Design the intermediate shaft of a four-speed gearbox that turns a grinder's work table. It runs at about 464 rpm in an oil bath.

Zero is the inward face of the left bearing. Two 7206 bearings, 30 mm bore, sit at −16 to 0 and 287 to 303 mm. Three wheels with 30 mm bores and 8 mm keyways occupy 0 to 61, 187 to 261 and 261 to 287 mm; the last brings in 62 N m, and half as much again at starting.

The lowest speed needs 20 teeth of module 2.5 at 61 to 77 mm, meshing with a 92-tooth wheel at 140 mm centres. That wheel also slides along between 77 and 185 mm, and its tip radius is 117.5 mm. Speeds change only at rest. Volume: 25 a year.

The 20-tooth pinion decides the construction. Its root diameter is 43.75 mm; a 30 mm bore with a keyway would leave only 3.6 mm of metal. So I cut it on the shaft.

In the lowest speed its tooth force is 62 / 0.025 = 2.5 kN. The left bearing then takes about 2 kN, which bends the 30 mm section beside the pinion at 2 kN × 69 mm: 52 MPa. The tooth roots see about 215 MPa over the 14.5 mm of full tooth that the lead-in leaves, so the shaft is 42CrMo4 with hardened teeth.

Right of the pinion the shaft is 38 mm thick. The sliding wheel passes it with 3.5 mm to spare, and its end at 187 mm is a shoulder for the next wheel. Everything else is one 30 mm diameter, ground for bearings and wheels alike.

Three keyways take 40 mm keys. The last spans the joint at 261 mm, so one key drives both wheels there. The shaft is turned, milled, hobbed, hardened and ground.

The sliding wheel comes into the pinion at 77 mm. Square tooth ends would let it in only within the teeth's 0.4 mm of play, and would catch and chip elsewhere. So those ends are bevelled on both flanks, over up to 1.5 mm of their length, down to a flat 0.5 mm wide. The bevels are milled after hobbing and before hardening.

They don't let the wheel in everywhere. At their tips the teeth are 1.5 mm wide, so the bevels free 0.5 mm on each side: the way in grows from 0.4 to about 1.4 mm of each 7.85 mm pitch. Elsewhere the tooth ends still meet; then the shaft must be inched on and stopped before the next try, and the wheel never forced.

CAD program (CadQuery, mm):

```python
"""Layshaft, along x. The brief's zero, the inward face of the left bearing, is at x = 1815."""

import math
import cadquery as cq

BULKHEAD = (1750, 1775)
BOX_M = 2.5
SPEEDS = {1: (20, 92, 0), 2: (29, 83, -1), 3: (39, 73, 7), 4: (52, 60, 10)}  # teeth of pinion and gear, and the pinion's place along the layshaft in steps
FIRST_PINION_X = 1876
CHANGE_FACE = 16
CHANGE_STEP = 18
PINION_X = {k: (FIRST_PINION_X + place * CHANGE_STEP, FIRST_PINION_X + place * CHANGE_STEP + CHANGE_FACE) for k, (_, _, place) in SPEEDS.items()}
LAY_BODY_D = 38
LAY_KEYS = (1848, 2026, 2080)
BOX_X = (BULKHEAD[1] + 20, 2102)
BOX_FLOOR_X = 1815
B7206 = (30, 62, 16)
SEAT = 0.015
KEY = (8, 7, 4)  # DIN 6885: wide, high, deep
LEAD_IN = (1.5, 2, 0.5)  # bevels on the tooth ends where the wheel slides in: long, deep, and the flat left between them


def gear(plane, module, teeth, phase=0, backlash=0.2):
    """Involute teeth of 20 degrees, the middle of one at the angle phase. Pinions have the hob's fillet at their roots."""
    pitch = module * teeth / 2
    base, root, tip = pitch * math.cos(math.radians(20)), pitch - 1.25 * module, pitch + module

    def involute(r):
        a = math.acos(min(base / r, 1))
        return math.tan(a) - a

    def spot(r, k, side, out=0):
        half = (math.pi * module / 2 - backlash) / (2 * pitch) + involute(pitch) - involute(r)
        angle = math.radians(phase + k * 360 / teeth) + side * (half + out * module / r)
        return (r * math.cos(angle), r * math.sin(angle))

    blend = [(0, 0.44), (0.11, 0.16), (0.3, 0.04)]  # over the root, off the flank; in modules
    radii = [base + (tip - base) * f for f in (0, 0.12, 0.35, 0.65, 1)]
    profile = plane.moveTo(*spot(root, 0, -1, blend[0][1]))
    for k in range(teeth):
        fillets = {side: [spot(root + up * module, k, side, out) for up, out in blend] + [spot(base, k, side)] for side in (-1, 1)}
        flanks = {side: [spot(r, k, side) for r in radii] for side in (-1, 1)}
        profile = (
            profile
            .spline(fillets[-1][1:], includeCurrent=True)
            .spline(flanks[-1][1:], includeCurrent=True)
            .threePointArc(spot(tip, k, 0), spot(tip, k, 1))
            .spline(flanks[1][-2::-1], includeCurrent=True)
            .spline(fillets[1][-2::-1], includeCurrent=True)
            .threePointArc(spot(root, k + 0.5, 0), spot(root, k + 1, -1, blend[0][1]))
        )
    return profile.close()


LAY_X = (BOX_FLOOR_X - B7206[2], BOX_X[1] + B7206[2])

first, seat = PINION_X[1], B7206[0] + SEAT
teeth = SPEEDS[1][0]
body_start = sum(first) / 2

shaft = (
    cq.Workplane("YZ", origin=(LAY_X[0], 0, 0))
    .circle(seat / 2)
    .extrude(LAY_X[1] - LAY_X[0])
    .faces("<X or >X")
    .edges()
    .chamfer(1)
)
body = (
    cq.Workplane("YZ", origin=(body_start, 0, 0))
    .circle(LAY_BODY_D / 2)
    .extrude(PINION_X[3][0] - body_start)
    .faces(">X")
    .edges()
    .chamfer(1)
)
pinion = gear(cq.Workplane("YZ", origin=(first[0], 0, 0)), BOX_M, teeth, 90 + 180 / teeth).extrude(CHANGE_FACE)
long, deep, flat = LEAD_IN
bevels = cq.Workplane("XY", origin=(first[1], 0, BOX_M * (teeth / 2 - 1) - 0.1))  # from just below the reach of the wheel's teeth
for side in (-1, 1):
    bevels = bevels.polyline([(0, side * flat / 2), (-long, side * (flat / 2 + deep)), (0, side * (flat / 2 + deep))]).close()
bevels = bevels.extrude(3 * BOX_M)
for k in range(teeth):
    pinion = pinion.cut(bevels.rotate((0, 0, 0), (1, 0, 0), (k + 0.5) * 360 / teeth))
keyways = (
    cq.Workplane("XY", origin=(0, 0, B7206[0] / 2 - KEY[2]))
    .pushPoints([(middle, 0) for middle in LAY_KEYS])
    .slot2D(40, KEY[0])
    .extrude(KEY[1])
)

result = shaft.union(body).union(pinion).cut(keyways)
```
